- Two of these carry the suspension pin at the top of a lifter's arm, one on each side.
- Datum: the point where the middle lines of two tubes meet. Both are 50 mm square with 9 mm corner radii and are mitred together. One runs straight down; the other rises at 11° above level and ends 62 mm out, under a cap 4 mm thick and 45 mm square.
- The pin is 20 mm in diameter and crosses 135 mm out along the rising tube's line.
- The cheeks stand against the tubes' side faces, so 50 mm apart. A crane hook works between them beyond the cap.
- Load on the pin: 4.6 kN upward, shared by the pair.
- Painted steelwork, outdoors; 600 a year.

Past the tube's end the two cheeks carry the load alone, as cantilevers 73 mm long. With 10 mm plate, 50 mm deep, each sees 2.3 kN × 0.073 = 168 N m on 4.17 cm³, or 40 MPa. If one cheek took everything it would see 81 MPa, still far below the 355 MPa yield of S355.

The plate follows both tubes at their own 50 mm width and runs 42 mm down the upright one, so it also bridges the mitre. Its edges lie over the tubes' rounded corners, which leave a natural groove for the weld. The end is a 25 mm radius about the pin, with 15 mm of steel round the hole.

It is a flat outline, so it is laser cut and tumbled to break the edges. The 20 mm hole is finished through both cheeks together after welding, because welding would pull separate holes out of line.

The model, in CadQuery:

```python
"""Eye cheek, drawn flat: x points out toward the pin's end, y up. The origin is the datum, moved sideways onto a face of the plate."""

import math
import cadquery as cq

BAR = 50
CRANK = 11
EYE_OUT = 135
MITRE = (90 - CRANK) / 2
EYE_T, EYE_TAIL, EYE_FILLET = 10, 42, 4
EYE_HOLE = 20


def polar(r, angle):
    return r * math.cos(math.radians(angle)), r * math.sin(math.radians(angle))


EYE_AT = polar(EYE_OUT, CRANK)

knee, eye, across = BAR / 2 * math.tan(math.radians(MITRE)), cq.Vector(*EYE_AT), cq.Vector(*polar(BAR / 2, CRANK + 90))
cheek = (
    cq.Workplane("XY")
    .polyline([eye + across, (-BAR / 2, knee), (-BAR / 2, -EYE_TAIL), (BAR / 2, -EYE_TAIL), (BAR / 2, -knee), eye - across])
    .threePointArc(polar(EYE_OUT + BAR / 2, CRANK), eye + across)
    .close()
    .extrude(EYE_T)
    .edges("|Z")
    .filter(lambda e: -BAR < e.Center().x < BAR)
    .fillet(EYE_FILLET)
    .faces(">Z")
    .workplane(origin=(0, 0, 0))
    .pushPoints([EYE_AT])
    .hole(EYE_HOLE)
)

result = cheek
```
